- One of two supports for a small roller that carries the upper run of a steel track.
- Datum: roller axis.
- The side frame's wall is flat up to 84 mm below the axis. It then bends with a 26 mm radius to a top 58 mm below.
- The bracket's inner face lies against that wall's outer face. The roller's axle ends there and takes an M12 bolt with a 24 mm washer.
- The bolt draws bracket and axle together.
- Track shoes pass 100 mm above the axis.
- Load per roller: 0.4 kN of chain weight, and up to 4 kN more when the chain is pulled hard. Half goes to each end, with shocks from travel.
- Mud falls on it from above.
- 1,200 a year.

With about 2.2 kN at each end, strength hardly sets the size; stiffness and a sound weld do. At 1,200 a year a flat laser-cut plate of 8 mm S355 is enough, with no bending or machining.

The foot reaches 96 mm below the axis, 12 mm past the frame's bend, so its weld lies on flat wall. It is 145 mm wide there to resist the drag of the chain, and tapers to 105 mm at the top, where less is needed.

The top ends 32 mm above the axis. That leaves 25 mm of plate over the bolt hole and 68 mm up to the shoes. The hole is 13.5 mm for the M12 bolt, so the axle can settle before it is clamped. The top corners are rounded to 8 mm.

CAD program (FreeCAD, mm):

```python
"""Carrier bracket."""

import FreeCAD as App
import Part
from FreeCAD import Vector

CARRIER_Z = 470
CLEAR = {8: 8.4, 12: 13.5, 14: 15.5, 16: 17.5}  # clearance holes
BRACKET_T, BRACKET_FOOT_W, BRACKET_TOP_W, BRACKET_FOOT_Z, BRACKET_TOP_Z = 8, 145, 105, 374, 502
CARRIER_BOLT_D = 12

top, foot = BRACKET_TOP_Z - CARRIER_Z, BRACKET_FOOT_Z - CARRIER_Z
outline = Part.makePolygon([
    Vector(-BRACKET_FOOT_W / 2, foot, 0),
    Vector(BRACKET_FOOT_W / 2, foot, 0),
    Vector(BRACKET_TOP_W / 2, top, 0),
    Vector(-BRACKET_TOP_W / 2, top, 0),
    Vector(-BRACKET_FOOT_W / 2, foot, 0),
])
bracket = Part.Face(outline).extrude(Vector(0, 0, BRACKET_T))
top_corners = [
    e for e in bracket.Edges
    if abs(e.CenterOfMass.y - top) < 0.01 and abs(e.CenterOfMass.z - BRACKET_T / 2) < 0.01
]
bracket = bracket.makeFillet(BRACKET_T, top_corners)
bracket = bracket.cut(Part.makeCylinder(CLEAR[CARRIER_BOLT_D] / 2, BRACKET_T + 2, Vector(0, 0, -1)))

result = bracket
Part.show(result)
```
